The base of a small classroom crane is a deck on four upright boards. Please design the long board that stands under each side of the deck.

Measure from the middle of the board's length and from the table.
- The deck is 100 mm long and 2.5 mm thick, with its underside 21.5 mm up. Above each board it has two openings, 2.7 x 8.2 mm, centred 37 mm either side of the middle. Each is widened to a 3.1 mm round at its centre.
- Two end boards, 2.5 mm thick, meet the inner face square, centred 45.5 mm either side of the middle. Each has a tenon 10 mm high and 2.5 mm long, centred 10.75 mm up. Nothing else holds them.

If the hook is caught while someone holds the middle of the deck down, one front corner can carry 41 N. The room is dry. Pupils assemble the base without glue. We need 6,000 a year.

The board has to carry the deck, fix it down and trap the end boards. I laser-cut it from 2.5 mm MDF, 100 x 21.5 mm, so it supports the deck over its full length.

Two tenons, 8 mm wide, rise into the deck. They are 2.1 mm high and stop 0.4 mm below its top, so a screw head pulls on the deck and not on the tenon. A 2.2 mm slot runs down the middle of each, and a 2.9 x 8 mm tapping screw bites into its walls. The slot reaches 5.9 mm below the deck, and the screw 5.5 mm, so the screw doesn't bottom.

The end boards' tenons enter through mortises of 2.7 x 10.2 mm, with 0.2 mm of play each way. Once the deck is screwed on, they can't come out. Beyond each mortise 3.15 mm of wood remains. The 41 N corner load is small for a board standing on edge.

CAD program (CadQuery, mm):

```python
"""Side skirt, from the centre of its inner face, 10.75 mm above the table: x runs along the board and y points up."""

import cadquery as cq

T = 2.5
MORTISE_PLAY = 0.2
MORTISE_W = T + MORTISE_PLAY
LEAD_IN = 0.5
TENON_W, TENON_L = 8, T - 0.4
SCREW_SLOT_W, SCREW_SLOT_L = 2.2, 8
DECK_L = 100
SKIRT_H = 21.5
DECK_SCREW_PITCH = 74
END_SKIRT_PITCH = 91
END_TENON_W = 10

tenon = (
    cq.Workplane("XY")
    .rect(TENON_W, 2 * TENON_L)
    .extrude(T)
    .edges("|Z and >Y")
    .chamfer(LEAD_IN)
)

# Runs back from the end of a tenon
screw_slot = (
    cq.Workplane("XY")
    .center(0, TENON_L - SCREW_SLOT_L / 2)
    .rect(SCREW_SLOT_W, SCREW_SLOT_L)
    .extrude(T)
)

part = cq.Workplane("XY").rect(DECK_L, SKIRT_H).extrude(T)
for x in (-DECK_SCREW_PITCH / 2, DECK_SCREW_PITCH / 2):
    part = part.union(tenon.translate((x, SKIRT_H / 2, 0)))
    part = part.cut(screw_slot.translate((x, SKIRT_H / 2, 0)))

mortises = (
    cq.Workplane("XY")
    .rarray(END_SKIRT_PITCH, 1, 2, 1)
    .rect(MORTISE_W, END_TENON_W + MORTISE_PLAY)
    .extrude(T)
)

result = part.cut(mortises)
```
